A flat ring carries three wafer claws in a vacuum chamber. It stands on one rod at radius 152 from the chamber's axis, and could swing about that rod. We need a fixed post on the opposite side to aim it, so that the claws keep to the middle of their slots, where they have 1 mm each side.

The chamber floor has an M4 thread, 12 deep, at radius 161. The ring is hard-anodised aluminium, 8 thick, with a fork 8.2 wide that opens outward at that place. Its underside travels from 4 to 29 above the floor. The ring is lowered in from above once the post is fitted.

A claw's upright reaches out to radius 153 beside the post, and a ceramic ring overhangs 79 above the floor. The post feels only a light sideways touch. It works at 1e-6 mbar and up to 80 °C, and no grease is allowed. Quantity: 30 a year.

PEEK slides dry on the ring's hard coat and gives off little gas, which suits a post that may not be greased. It is a plain sleeve, made from ground rod that is faced and drilled, and one long M4 screw holds it to the floor. The screw is a vented one, because the floor's thread is blind and a plain screw would trap air in it, which then leaks slowly into the vacuum.

The outside is 8, so the 8.2 fork has 0.1 play each side. The post stands 161 + 152 = 313 mm from the rod, so that play moves the claws by far less than the 1 mm they have in their slots.

The length is 40. At full lift the ring's top is at 29 + 8 = 37, so the fork never leaves the post.

The bore is 4.1, close on the M4 screw, because the screw is all that places the post. The post's inner side lies at radius 157, 4 clear of the claw's upright.

The part in FreeCAD (millimetres):

```python
"""Ring guide. Aims the lift ring, so that the fingers keep to the middle of their slots"""

import FreeCAD as App
import Part
from FreeCAD import Vector

RING_GUIDE_D = 8
RING_GUIDE_BORE = 4.1
RING_GUIDE_L = 40


def disc(d, z0, z1):
    return Part.makeCylinder(d / 2, z1 - z0, Vector(0, 0, z0))


def make_tube(inside, outside, length):
    return disc(outside, 0, length).cut(disc(inside, 0, length))


result = make_tube(RING_GUIDE_BORE, RING_GUIDE_D, RING_GUIDE_L)
Part.show(result)
```
